Four times a year we need a lid for a greased worm case that also carries the inner end of a track axle. The axle must run true to the gear wheel inside the case.

The case has a 66 mm bore and a flat rim out to 84 mm diameter, with M3 threads at 37.5 mm radius, at 15, 165, 225 and 315°. Taking the rim as datum, the axle's sealed bearing, 35 x 47 x 7 mm, has its outer face 3 mm above it. A track wheel turns 4 mm above the rim. Inside, a nut 36 mm across its rounded corners comes up to 6.4 mm below the rim, and a 30 mm bush flange turns in the middle. The bearing brings up to 2,700 N radially. Dust must stay out and grease in.

Concentricity decides this one. I turn it from 6061 and cut the bearing seat and the locating spigot in the same chucking, so the axle's error against the case is only the spigot's play, 0.1 mm on the diameter.

The flange is 3 mm thick, which puts the bearing flush with its face and leaves 1 mm to the track wheel. The four M3 screws are countersunk for the same reason.

The seat is bored to 46.98 mm, a light press, and is 7 mm deep. Below it a 2 mm lip with a 43 mm hole stops the outer ring, touches nothing that turns, and lets the bush flange through. The spigot ends 6 mm below the rim, just short of the nut. The bearing's own seal closes the middle, so there is no separate seal to fit.

CAD program (CadQuery, mm):

```python
"""Case cover."""

import math
import cadquery as cq

LEAD_IN = 0.5
TIGHT = 0.02
CASE_R = 42
CASE_ROOM_R = 33
COVER_T, COVER_SPIGOT, COVER_BOLT_R = 3, 6, 37.5
COVER_BOLT_ANGLES = (15, 165, 225, 315)
AXLE_BEARING = (35, 47, 7)  # 6807
LIP_D = 43
CLEARANCE = {3: 3.4, 4: 4.5, 5: 5.5, 6: 6.6}
SUNK_HEAD = 2.24  # ISO 10642, times the thread


def polar(radius, angle):
    return radius * math.cos(math.radians(angle)), radius * math.sin(math.radians(angle))


COVER_BOLTS = [polar(COVER_BOLT_R, a) for a in COVER_BOLT_ANGLES]


def cover_blank():
    spigot, floor, bore = 2 * CASE_ROOM_R - 0.1, COVER_T - AXLE_BEARING[2], AXLE_BEARING[1] - TIGHT
    return (
        cq.Workplane("XZ")
        .polyline([
            (LIP_D / 2, -COVER_SPIGOT),
            (spigot / 2, -COVER_SPIGOT),
            (spigot / 2, 0),
            (CASE_R, 0),
            (CASE_R, COVER_T),
            (bore / 2, COVER_T),
            (bore / 2, floor),
            (LIP_D / 2, floor),
        ])
        .close()
        .revolve(360, (0, 0, 0), (0, 1, 0))
        .faces("<Z").edges(cq.selectors.RadiusNthSelector(-1)).chamfer(LEAD_IN)
        .faces(">Z").edges(cq.selectors.RadiusNthSelector(-1)).chamfer(0.3)
        .faces(">Z").edges(cq.selectors.RadiusNthSelector(0)).chamfer(LEAD_IN)
    )


cover = (
    cover_blank()
    .faces(">Z").workplane(origin=(0, 0, COVER_T))
    .pushPoints(COVER_BOLTS)
    .cskHole(CLEARANCE[3], SUNK_HEAD * 3, 90)
)

result = cover
```
